This is one long side wall of a see-through shell in which an optical case slides. Coordinates run from its lower front corner, x rearward and z up. The front wall's 12 mm tab enters at z 38, and acrylic floor tabs 12 mm wide enter at x 34 and 84. Metal floor tabs of the same width, at x 140 and 214, end in heads 17 mm wide and 1.4 mm thick that must hold the wall in; they need 0.5 mm of elastic adhesive. All tabs are 3 mm thick.

The lid lies at z 67 and ends at x 134. Under it sit tenons 8 x 2.5 mm at x 41 and 106, 5 x 5 mm at x 7.5 and 26.5, and 4 x 4 mm at the rear corner. A travel stop, 13 mm high and centred at z 13, slides 15 mm along the inside, on an M3 screw and a 3 mm pin 6 mm behind it; the screw starts at x 143. The user reads the stop's position in millimetres at its rear edge, which starts at x 153. An M1.6 screw enters at x 24, z 33. Ten a year.

Nearly every feature is an opening in a flat outline, so the wall is laser-cut from 3 mm cast acrylic. It is 234 mm long and stands full height only under the lid. Behind that it drops to a 22 mm tongue, which carries the travel stop, and from x 186 to a ledge of 8.5 mm.

Openings for cemented tabs have 0.15 mm of play. Those for the metal tabs are 13 mm wide, which leaves the adhesive its 0.5 mm at each side. Rebates 1.5 mm deep, milled in the outer face, take the 1.4 mm heads, which end flush with the surface.

The stop's slot is 24 mm long and 3.2 mm wide. Its ends meet the screw at one end of the travel and the pin at the other, so no separate stops are needed. Sixteen engraved lines, every fifth one longer, reach up to z 20.5 and show above the stop's edge at z 19.5. The M1.6 hole is tapped straight into the sheet for a light screw.

The part in CadQuery (millimetres):

```python
"""Shell far wall, drawn flat: X runs rearward from the lower front corner, and Y is the brief's z. Its outer face lies on Z = 0; the travel stop's millimetres are engraved inside."""

import cadquery as cq

T = 3  # cast acrylic sheet
TAB, TAB_PLAY = 12, 0.15  # tabs that locate the panels for cementing
PRINT_PLAY = 0.25
GLUE_PLAY = 0.2
SHELL_L, SHELL_H = 134, 70
SHELL_TOP = SHELL_H - T
TONGUE_L, TONGUE_H, FLOOR_L, LEDGE_H = 186, 22, 234, 8.5
BOND = 0.5  # elastic adhesive of this thickness lies between the metal floor and the walls, and takes up their 0.1 mm of mismatch in 20 K
REBATE_W = 19
REBATE_H = 3.5
REBATE_DEPTH = 1.5
REBATE_R = 1.5
TRAY_TABS = (34, 84)
GRIP_TABS = (140, 214)
CORNER_TAB_Z = 38
STEP_T = 4
STEP_TENON = 4
BLOCK, BLOCK_T, BLOCK_TENON = 9, 5, 5  # corner blocks for the lid screws
HOLD_XS = (41, 106)
HOLD_TENON = (8, 2.5)
STRIP_Z = 33
STRIP_SCREW_X = 24
RING_X = 31
BLOCK_XS = (T + BLOCK / 2, RING_X - BLOCK / 2)
DEPTH_X = 153
DEPTH_Z = 13
DEPTH_RANGE = 15
DEPTH_SCREW_AT = 10
DEPTH_PIN_AT = 4
DEPTH_D = 3
TICK_Z, TICK_L, TICK_W, TICK_DEPTH = 20.5, 2, 0.15, 0.3


def tabs(places, wide, high):
    return cq.Workplane("XY").pushPoints(places).rect(wide, high).extrude(T)


DEPTH_TICKS = [(DEPTH_X + k, TICK_L if k % 5 else 2 * TICK_L) for k in range(DEPTH_RANGE + 1)]


def block_notches(xs, top):
    """Notches in a wall's top edge for the corner blocks' tenons."""
    return tabs([(x, top) for x in xs], BLOCK_TENON + TAB_PLAY, 2 * BLOCK_T)


def upright_at(*corners):
    """A test for the upright edges at these corners of the outline."""
    return lambda e: (round(e.Center().x, 3), round(e.Center().y, 3)) in corners


def shell_side():
    """The wall without the stop's slot: full height, then the tongue, then the low ledge."""
    return (
        cq.Workplane("XY")
        .polyline([(0, 0), (FLOOR_L, 0), (FLOOR_L, LEDGE_H), (TONGUE_L, LEDGE_H), (TONGUE_L, TONGUE_H), (SHELL_L, TONGUE_H), (SHELL_L, SHELL_TOP), (0, SHELL_TOP)])
        .close()
        .extrude(T)
        .edges("|Z").filter(upright_at((TONGUE_L, TONGUE_H))).fillet(4)
        .edges("|Z").filter(upright_at((FLOOR_L, LEDGE_H), (TONGUE_L, LEDGE_H), (SHELL_L, TONGUE_H))).fillet(1.5)
        .cut(tabs([(x, 0) for x in TRAY_TABS], TAB + TAB_PLAY, 2 * T))
        .cut(tabs([(x, 0) for x in GRIP_TABS], TAB + 2 * BOND, 2 * T))
        .cut(tabs([(0, CORNER_TAB_Z)], 2 * T, TAB + TAB_PLAY))
        .cut(tabs([(x, SHELL_TOP) for x in HOLD_XS], HOLD_TENON[0] + PRINT_PLAY, 2 * HOLD_TENON[1]))
        .cut(tabs([(SHELL_L, SHELL_TOP)], 2 * STEP_TENON, 2 * STEP_T))
        .cut(block_notches(BLOCK_XS, SHELL_TOP))
    )


def hook_rebates():
    """Rebates in a side wall's outer face for the heads of the metal floor's tabs."""
    return (
        cq.Workplane("XY")
        .pushPoints([(x, 0) for x in GRIP_TABS])
        .rect(REBATE_W, 2 * REBATE_H)
        .extrude(REBATE_DEPTH, both=True)
        .edges("|Z").fillet(REBATE_R)
    )


stop_slot = (
    cq.Workplane("XY")
    .center(DEPTH_X + (DEPTH_RANGE - DEPTH_SCREW_AT - DEPTH_PIN_AT) / 2, DEPTH_Z)
    .slot2D(DEPTH_RANGE + DEPTH_SCREW_AT - DEPTH_PIN_AT + DEPTH_D, DEPTH_D + GLUE_PLAY)
    .extrude(T)
)
strip_hole = cq.Workplane("XY").center(STRIP_SCREW_X, STRIP_Z).circle(1.6 / 2).extrude(T)  # M1.6

wall = shell_side().cut(stop_slot).cut(hook_rebates()).cut(strip_hole)
for x, length in DEPTH_TICKS:
    tick = cq.Workplane("XY").box(TICK_W, length, TICK_DEPTH, centered=(True, False, False))
    wall = wall.cut(tick.translate((x, TICK_Z - length, T - TICK_DEPTH)))

result = wall
```
